Gas springs push a robot's lid open, and a link on each side must stop it at 75°. The link joins a pin on the lid to a pin on the tub's wall. Their centres are 80.2 mm apart with the lid shut and 225.8 at the stop, and the link must leave the lid free between. Each pin carries a steel sleeve, 8 mm in diameter and 3.5 long, between washers. Someone who pulls the open lid on by its edge can put 700 N into one link. It is exposed to rain whenever the lid is up. 400 a year.

The distance between the pins nearly triples, so a plain link can't work; a flat strip with a slot can. I cut it from 3 mm 304 stainless steel, which needs no coating to wear off in the slot, then tumble and passivate it.

One end has an 8.4 mm hole for the lid's pin. The slot, also 8.4 wide, begins 4 mm before the shut position, so the lid always closes on its seal and not on the stay. Its far end meets the sleeve at 225.8, which is 75°.

The strip is 16 wide, which leaves 3.8 mm beside the slot. 700 N over 2 × 3.8 × 3 mm² is 31 MPa. The 3 mm thickness leaves 0.5 mm of side play on the sleeve, so the nuts can be tight while the stay swings.

The model, in CadQuery:

```python
"""Lid stay. It swings on the lid at the origin. The end of its slot stops the lid before the gas springs are right out."""

import math

import cadquery as cq

TUB_FRONT = 293
HANDLE_Y = 48
HANDLE_Z = 141
HANDLE_SPAN = 120
HINGE_Z = 165
KNUCKLE_R = 4.5
HINGE_Y, LID_OPEN = TUB_FRONT + KNUCKLE_R, 75  # y of the lid's hinge, and the angle in degrees at which the stays stop the lid
STAY_LID, STAY_TUB = cq.Vector(HINGE_Y - 120, HINGE_Z + 16), cq.Vector(HANDLE_Y + HANDLE_SPAN / 2, HANDLE_Z)  # y and z of the stays' two pins
STAY_W = 16
STAY_T = 3
STAY_SLEEVE = (8, 3.5)
STAY_SHUT = (STAY_TUB - STAY_LID).Length

hinge = cq.Vector(HINGE_Y, HINGE_Z)
arm = STAY_LID - hinge
c, s = math.cos(math.radians(LID_OPEN)), math.sin(math.radians(LID_OPEN))
STAY_OPEN = (STAY_TUB - hinge - cq.Vector(arm.x * c + arm.y * s, arm.y * c - arm.x * s)).Length

slot, end = STAY_SLEEVE[0] + 0.4, STAY_OPEN - 0.2
start = STAY_SHUT - 4

result = (
    cq.Workplane("XY")
    .moveTo(end / 2, 0)
    .slot2D(end + STAY_W, STAY_W)
    .moveTo((start + end) / 2, 0)
    .slot2D(end - start + slot, slot)
    .moveTo(0, 0)
    .circle(slot / 2)
    .extrude(STAY_T)
)
```
